Floor of a quadcopter frame: lower jaw of the arm clamp, camera floor and transmitter deck. Datum: frame centre, x right, y forward, in mm.

- Four arms, 14.5 wide, lie on it at 45°. M3 screws at (±15.25, ±15.25) and (±23.7, ±23.7), heads 5.7 across, each pull 2,000 N.
- M3 standoff screws at (±12.75, 53), (±12.75, −54.5), (±16.25, 90) and (±12.75, −112.5).
- Two camera plates, 2.5 thick, at x = ±11.25, with tabs 6 long at y = 69.7 and 93.7. Play 0.1.
- Transmitter centred at y = −83, on squares of 30.5 (M3), 25.5 or 20 (M2).
- Wires pass through near y = 64.
- Stay outside the propeller circles, radius 127 about (±148.5, ±148.5).
- Outdoors, vibrating. 5,000 a year.

One flat plate can do all three jobs, so I rout it from 3 mm 7075-T6 in a single set-up. Under a screw head, 2,000 N on 17.5 mm² is 114 MPa, which the metal bears without creep.

- Lobes of 7.25 mm radius round the outer arm screws match the arms' width. Between them the body narrows to 35 mm to save mass.
- The camera slots are 8.0 × 2.6 mm with round ends. The extra length lets a square tab stop on the rounding with 0.1 mm of play.
- The three transmitter patterns share one centre. That leaves only 0.8 mm between the M3 holes and the nearest M2 holes, so they are drilled, not punched. This is the plate's most delicate spot.
- The tail narrows to 26 mm between the board holes. Its corners stay about 7 mm outside the propeller circles.
- A 6 mm hole passes the wires.

CAD program (CadQuery, mm):

```python
"""Bottom plate. The keel: lower jaw of the arm clamp, camera floor at the nose, board deck at the tail."""

from math import sin, sqrt, tan
import cadquery as cq

PLATE_T = 3
CAMERA_T = 2.5
SCREW_HOLE_D = 3.2
NOSE_X, NOSE_Y = 16.25, 90
POST_X = 12.75
FRONT_Y, REAR_Y, TAIL_Y = 53, -54.5, -112.5
STACK_PITCH = 30.5
SMALL_PITCHES, SMALL_HOLE_D = (25.5, 20), 2.2
TAIL_BOARD_Y = -83
ARM_W = 14.5
INNER_SCREW_R = STACK_PITCH / sqrt(2)
OUTER_SCREW_R = INNER_SCREW_R + 12
TIP_R = 0.4
BODY_X = 17.5
LOBE_R = ARM_W / 2
LOBE_Y = OUTER_SCREW_R / sqrt(2) + LOBE_R
LOBE_ROOT_R = 4
ARM_EDGE = ARM_W / sqrt(2)  # where an arm's edge crosses x or y
WAIST_R = (BODY_X - ARM_EDGE) / (sqrt(2) - 1)
CAMERA_BAY = 20  # takes a standard 20 mm camera, or a 19 mm micro camera on its two shims
CAMERA_X = (CAMERA_BAY + CAMERA_T) / 2
TAB_L = 6
TAB_PLAY = 0.1  # in all, along and across a slot
TAB_SLOT_W = CAMERA_T + TAB_PLAY
TAB_SLOT_L = round(TAB_L + TAB_PLAY + TAB_SLOT_W - sqrt(TAB_SLOT_W**2 - CAMERA_T**2), 1)  # the tab's corners stop on the round ends
LOWER_TABS_Y = (69.7, 93.7)
CHIN_Y = 100.7
NOSE_EAR_X = 20.7
TAIL_X, TAIL_WAIST_X, TAIL_END_Y = 18.3, 13, -115.6
BOTTOM_NOSE = [(0, 104.2, 15), (8, CHIN_Y, 8), (12.5, CHIN_Y, 1), (16, 93.8, 3), (NOSE_EAR_X, NOSE_Y + 0.4, 3), (BODY_X, 86, 3)]
BOTTOM_TAIL = [(BODY_X, -64, 4), (18.8, -68.6, 3), (TAIL_WAIST_X, -74.7, 3), (TAIL_WAIST_X, -91.3, 3), (TAIL_X, -96.6, 3), (TAIL_X, TAIL_END_Y, TIP_R)]
TAIL_NOTCH_R, TAIL_NOTCH_DEPTH = 6, 4.3
WIRE_HOLE_D, WIRE_HOLE_Y = 6, 64.4


def pairs(*points):
    """Each point on the right side and on the left."""
    return [(side * x, y) for x, y in points for side in (1, -1)]


def square(pitch, y=0):
    """The four holes of a square pattern on the centre line."""
    return pairs((pitch / 2, y + pitch / 2), (pitch / 2, y - pitch / 2))


END_POSTS = pairs((NOSE_X, NOSE_Y), (POST_X, TAIL_Y))
MIDDLE_POSTS = pairs((POST_X, FRONT_Y), (POST_X, REAR_Y))
ARM_SCREWS = square(STACK_PITCH) + square(OUTER_SCREW_R * sqrt(2))
LOBE = [(BODY_X, LOBE_Y, LOBE_ROOT_R), (LOBE_Y + ARM_EDGE, LOBE_Y, LOBE_R)]


def rearward(corners):
    """The same corners behind the middle, still listed the same way round."""
    return [(x, -y, r) for x, y, r in reversed(corners)]


CLAMP = LOBE + [(ARM_EDGE, 0, WAIST_R)] + rearward(LOBE)


def both_sides(corners):
    """A whole outline from its right half."""
    return corners + [(-x, y, r) for x, y, r in reversed(corners) if x]


def rounded(corners):
    """A polygon with a radius of its own at each corner."""
    points = [cq.Vector(x, y, 0) for x, y, _ in corners]
    arcs = []
    for before, point, after, (_, _, radius) in zip(points[-1:] + points[:-1], points, points[1:] + points[:1], corners):
        back, ahead = (before - point).normalized(), (after - point).normalized()
        half = back.getAngle(ahead) / 2
        reach = radius / tan(half)  # from the corner to where the arc meets the sides
        middle = point + (back + ahead).normalized() * (radius / sin(half) - radius)
        arcs.append([(p.x, p.y) for p in (point + back * reach, middle, point + ahead * reach)])
    outline = cq.Workplane("XY").moveTo(*arcs[-1][2])
    for start, middle, end in arcs:
        outline = outline.lineTo(*start).threePointArc(middle, end)
    return outline.close()


outline = rounded(both_sides(BOTTOM_NOSE + CLAMP + BOTTOM_TAIL))  # nose, arm clamp and tail, from front to rear
plate = (
    outline.extrude(PLATE_T)
    .faces(">Z")
    .workplane(origin=(0, 0, 0))
    .pushPoints([(0, TAIL_END_Y + TAIL_NOTCH_DEPTH - TAIL_NOTCH_R)])
    .circle(TAIL_NOTCH_R)
    .cutThruAll()
    .pushPoints([(0, WIRE_HOLE_Y)])
    .hole(WIRE_HOLE_D)
    .pushPoints(pairs(*[(CAMERA_X, y) for y in LOWER_TABS_Y]))
    .slot2D(TAB_SLOT_L, TAB_SLOT_W, 90)
    .cutThruAll()
    .pushPoints(ARM_SCREWS + MIDDLE_POSTS + END_POSTS + square(STACK_PITCH, TAIL_BOARD_Y))
    .hole(SCREW_HOLE_D)
    .pushPoints([point for pitch in SMALL_PITCHES for point in square(pitch, TAIL_BOARD_Y)])
    .hole(SMALL_HOLE_D)
)

result = plate
```
